Design the hand grip for the top of a sweeper's pole; 30,000 a year.

The pole's upper tube is aluminium, 25.4 mm outside with a 0.8 mm wall. Take its top edge as datum. A rolled groove runs round it 6.2 mm below the edge, 1 mm deep and 1.3 mm wide at its floor, with 45 degree flanks.

The user pushes with up to 150 N along the pole and twists the tube with up to 2.5 N m to lock its length, often with wet gloves. The grip must not turn or creep off. It should cover the tube's sharp edge, give a full gloved hand about 100 mm to hold, and let the tool hang on a wall peg up to 10 mm thick. Nothing limits the room above the tube.

Wet gloves and a twisting load call for something soft that clamps itself on, so the grip is moulded in TPE with a bore of 24.6 mm. The 25.4 mm tube stretches it by 0.8 mm, or 3.3%. With a TPE of about 5 MPa modulus that presses at 0.025 MPa on 8,800 mm² of tube, some 220 N, which at a friction of 0.5 holds 1.4 N m. The hand adds the rest: to twist 2.5 N m at a radius of 14.5 mm it must squeeze with about 345 N at the same friction, and through the thin wall that holds another 2.2 N m. A ring inside drops into the tube's groove and stops the grip creeping off.

It covers 110 mm of tube and is 29 mm across, with a wall of about 2.2 mm. Ten shallow grooves, 0.35 mm deep, give the hand some hold.

The tube's end bears on a solid web, 6.2 mm thick in the middle. A push of 150 N on the 62 mm² of tube edge is 2.4 MPa. Above the web is an eye 15 mm wide and 22 mm long, which clears a 10 mm peg easily. It flares 10 degrees toward both faces, so the two mould halves can form it and the peg finds it. The top is domed.

The flare also thins the web, by 2.2 mm over the tube's edge at front and back. A web of 4 mm in the middle would leave only 1.8 mm there, and a sharp edge pushed into it again and again can cut through that. The 6.2 mm leaves 4 mm over the edge.

CAD program (FreeCAD, mm):

```python
"""Grip. Its z runs up the pole from the grip's lower rim; the tube's top edge is at z = 110.
GRIP_AT, OUTER_TOP and TOP_BEAD_AT count from the pole's foot."""

import math

import FreeCAD as App
import Part
from FreeCAD import Vector

EXTEND = 330
BAND_AT, BAND_H = 208, 2
BUTTON_PLAY = 0.15
INNER_L = 428
STOP_D = 23.2
FLANGE_H = 4
STUD_H = 3
LOCK_PITCH = 1
LOCK_TURNS = 3
CONE_TO = 23
OUTER_D = 25.4
OUTER_WALL = 0.8
BEAD_H = 1
BEAD_W = 2
GROOVE_W = 1.3
SLEEVE_D = 29
GRIP_AT, GRIP_L = 899, 145.2
RING_FROM, RING_PITCH, RINGS, RING_LAST, RING_R, RING_H = 24, 8, 9, 101, 1, 0.35
HANG_AT, HANG_W, HANG_L, HANG_FLARE = 127.2, 15, 22, 10
GRIP_BORE, GRIP_WEB = 24.6, 6.2  # bore as moulded: the tube stretches it; the eye's flare leaves 4 of the web over the tube's edge
INNER_AT = BAND_AT + BAND_H + BUTTON_PLAY
PLUG_AT = INNER_AT + INNER_L
LOCK_AT = PLUG_AT + FLANGE_H + STUD_H
RELEASE = LOCK_TURNS * LOCK_PITCH
OUTER_BORE = OUTER_D - 2 * OUTER_WALL
OUTER_TOP = GRIP_AT + HANG_AT - HANG_L / 2 - GRIP_WEB
BEAD_BITE = (STOP_D - OUTER_BORE) / 2 + BEAD_H
TOP_BEAD_AT = LOCK_AT + CONE_TO + RELEASE + EXTEND + BEAD_W / 2 + BEAD_BITE


def turned(*corners):
    """A solid of revolution about z, from its corners (radius, z)."""
    points = [Vector(x, 0, z) for x, z in corners]
    profile = Part.Face(Part.makePolygon(points + points[:1]))
    return profile.revolve(Vector(0, 0, 0), Vector(0, 0, 1), 360)


def bead(r, z, width, depth):
    """Corners of a ring with 45 degree flanks that stands in from radius r."""
    return [(r, z - width / 2 - depth), (r - depth, z - width / 2), (r - depth, z + width / 2), (r, z + width / 2 + depth)]


def grip_core():
    """The tube runs up to the web under the eye, and a ring drops into its groove."""
    r, depth = GRIP_BORE / 2, OUTER_TOP - GRIP_AT
    return turned((0, -GRIP_L), (r, -GRIP_L), *bead(r, TOP_BEAD_AT - GRIP_AT, GROOVE_W, BEAD_H), (r, depth), (0, depth))


def eye_outline(y, corner_r):
    """The eye's rounded outline at y; its corners keep their centres as it flares."""
    x, z = HANG_W / 2 - HANG_W / 3, HANG_L / 2 - HANG_W / 3
    points = [Vector(i * x, y, HANG_AT + j * z) for i, j in ((-1, -1), (1, -1), (1, 1), (-1, 1), (-1, -1))]
    return Part.Face(Part.makePolygon(points)).makeOffset2D(corner_r).Wires[0]


r = SLEEVE_D / 2
dome = Part.makeSphere(r, Vector(0, 0, GRIP_L - r), Vector(0, 0, 1), 0, 90, 360)
sleeve = Part.makeCylinder(r, GRIP_L - r).fuse(dome)
rings = [
    Part.makeTorus(r + RING_R - RING_H, RING_R, Vector(0, 0, z))
    for z in (*(RING_FROM + i * RING_PITCH for i in range(RINGS)), RING_LAST)
]
flare = (r + 1) * math.tan(math.radians(HANG_FLARE))
eye = Part.makeLoft([eye_outline(0, HANG_W / 3), eye_outline(-(r + 1), HANG_W / 3 + flare)], True, True)

result = sleeve.cut(rings).cut(eye).cut(eye.mirror(Vector(0, 0, 0), Vector(0, 1, 0))).cut(grip_core())
Part.show(result)
```
